- Water tank of a window cleaning robot, at least 50 ml, feeding a mist nozzle on each side.
- Datum: fan axis; heights from the glass, x across.
- Fan housing in the middle: 73.6 across, with four screw ears that reach 45.3 from the axis, at 40° to either side of the x axis. Room: x within ±62, y from −47 to 49.5, top with its lid below 49. Underneath, the heads of two screws at (±31, 41) reach up to 24.8.
- Nozzle seats, clear ABS, 21 across: floor centres at (±51.7, 0), height 36, facing outward and 25° down. Their backs lie 1.2 behind that, with a block of 10.8 x 10.2 reaching 1.5 further in.
- A felt strip, 6 wide, rests at height 36, its middle 42.85 from the axis at both sides and at +y.
- Filling from below at (50.2, 17.6), through a 2 mm foam ring on the chassis at 16; rubber plug 7.7 across, with a 0.2 mm hole that lets air in as the water is used.
- Chassis screws, 2.2 mm, from below at (±46.5, 36) and (±46.5, −26), seats at 18.5.
- The robot hangs at any angle. 50,000 a year.

One filling must serve both sides, and the fan sits in between, so the tank is a U that runs round it, 1.2 mm clear of its housing. Inside it has about 31 cm² by 20 mm. Less the two nozzle recesses, that is about 57 ml.

It is moulded in clear ABS, the material of the seats, so that they can be welded in. The walls are 1.5 mm thick with 0.75° of draft, and the top is open for a welded lid.

Each nozzle gets a slanted recess with an opening of 11 x 10.4 mm, 0.1 mm clear of the seat's block on every side. The two mould halves meet on a slant in that opening, so no slide is needed.

Five pegs carry the felt at height 36. The filler neck has a bore of 7, which squeezes the plug, and ends at 17.25, which squeezes the foam by 0.75 mm. Four screw bosses stand on the chassis. Their holes stop at the tank's floor, so they can't leak.

The model, in FreeCAD:

```python
"""Tank."""

import math
import FreeCAD as App
import Part
from FreeCAD import Vector

FLOOR_Z = 14
WALL = 2
FINE_DRAFT = 0.6
FLOOR_TOP = FLOOR_Z + WALL
NOZZLE_Z = 36
NOZZLE_TILT = 25
SMALL_PILOT = 1.7
SMALL_BOSS = 4.8
GASKET_T = 2
SQUEEZE = 0.75
TANK_X, TANK_IN, TANK_Y0, TANK_Y1, TANK_Z, TANK_TOP, TANK_WALL, FOOT_Z = 56, 38, -40, 48.5, 25.2, 46.8, 1.5, 18.5
SEAT_X = 51.7
SEAT_T = 1.2
NICHE_W = 23
PORT = (11, 10.4, 3)
FELT = 6
FELT_Z = 36
FILL_AT = (50.2, 17.6)
FILL_D = 7
FILL_OD = 10.6


def tan(angle):
    return math.tan(math.radians(angle))


TANK_SCREWS = [(46.5, 36), (-46.5, 36), (46.5, -26), (-46.5, -26)]
NOZZLES = [
    App.Placement(Vector(0, 0, 0), App.Rotation(Vector(0, 0, 1), turn))
    * App.Placement(Vector(SEAT_X, 0, NOZZLE_Z), App.Rotation(Vector(0, 1, 0), 90 + NOZZLE_TILT))
    for turn in (0, 180)
]  # on the seats' floors: z along the jet, x downward


def rounded(corners, z):
    """A closed wire at height z through square corners, each given as (x, y, radius)."""
    points = [Vector(x, y, z) for x, y, r in corners]
    arcs = []
    for i, p in enumerate(points):
        r = corners[i][2]
        u = (points[i - 1] - p).normalize()
        v = (points[(i + 1) % len(points)] - p).normalize()
        arcs.append((p + u * r, p + (u + v) * (r * (1 - math.sqrt(0.5))), p + v * r))
    edges = []
    for i, (start, middle, end) in enumerate(arcs):
        edges.append(Part.Arc(start, middle, end).toShape())
        edges.append(Part.LineSegment(end, arcs[(i + 1) % len(arcs)][0]).toShape())
    return Part.Wire(edges)


def posts(spots, d, root, tip, draft=FINE_DRAFT):
    """Round bosses or holes that are d across at their tip. Root and tip are heights."""
    h = abs(tip - root)
    way = Vector(0, 0, 1 if tip > root else -1)
    return [Part.makeCone(d / 2 + h * tan(draft), d / 2, h, Vector(x, y, root), way) for x, y in spots]


def pilots(spots, d, mouth, floor):
    """Cored holes for thread-forming screws, d across near their middle."""
    return posts(spots, d - 0.1, mouth, floor)


def copies(piece, places):
    return [piece.transformed(place.toMatrix()) for place in places]


def u_shape(outer, inner, y0, y1, r_outer, r_inner, r_end, z):
    return rounded([
        (-outer, y0, r_end), (-inner, y0, r_end), (-inner, y1[0], r_inner), (inner, y1[0], r_inner),
        (inner, y0, r_end), (outer, y0, r_end), (outer, y1[1], r_outer), (-outer, y1[1], r_outer),
    ], z)


def tank_outline(inset, z):
    return u_shape(TANK_X - inset, TANK_IN + inset, TANK_Y0 + inset, (TANK_IN + inset, TANK_Y1 - inset), 8 - inset, 12 + inset, 5 - inset, z)


def tank_prism(inset, z0, z1, draft):
    """The tank's outline, drawn from z0 to z1 and narrowing by the draft on its way."""
    return Part.makeLoft([tank_outline(inset, z0), tank_outline(inset + abs(z1 - z0) * tan(draft), z1)], True, True)


def niche(depth):
    """The slanted recess for a nozzle, or all that lies up to so deep behind it."""
    sections = []
    for z in (-SEAT_T - depth, 20):
        y = NICHE_W / 2 + depth + z * tan(1.5)
        sections.append(Part.makePolygon([Vector(-25, -y, z), Vector(25, -y, z), Vector(25, y, z), Vector(-25, y, z), Vector(-25, -y, z)]))
    return copies(Part.makeLoft(sections, True, True), NOZZLES)


FELT_IN, NECK_Z = TANK_IN + TANK_WALL + 0.35, FLOOR_TOP + GASKET_T - SQUEEZE
FELT_PEGS = [(0, FELT_IN + FELT / 2)] + [(k * (FELT_IN + FELT / 2), y) for k in (1, -1) for y in (-30, 24)]


def port():
    """The opening in the slanted wall, which the two halves of a straight-pull mould can form."""
    x, y, r = PORT[0] / 2, PORT[1] / 2, PORT[2]
    outline = rounded([(-x, -y, r), (x, -y, r), (x, y, r), (-x, y, r)], -SEAT_T - TANK_WALL)
    return Part.Face(outline).extrude(Vector(0, 0, TANK_WALL))


room = tank_prism(TANK_WALL, TANK_TOP, TANK_Z + TANK_WALL, 0.75)
room = room.cut(niche(TANK_WALL))

tank = tank_prism(0, TANK_TOP, TANK_Z, 0.75)
tank = tank.cut(room).cut(niche(0)).cut(copies(port(), NOZZLES))
tank = tank.fuse(
    posts(TANK_SCREWS, SMALL_BOSS, TANK_Z, FOOT_Z)
    + posts([FILL_AT], FILL_OD, TANK_Z, NECK_Z)
    + posts(FELT_PEGS, 2, TANK_Z + TANK_WALL, FELT_Z)
).removeSplitter()
tank = tank.cut(
    pilots(TANK_SCREWS, SMALL_PILOT, FOOT_Z, TANK_Z)
    + posts([FILL_AT], FILL_D, TANK_Z + TANK_WALL, NECK_Z)
)

result = tank.removeSplitter()
Part.show(result)
```
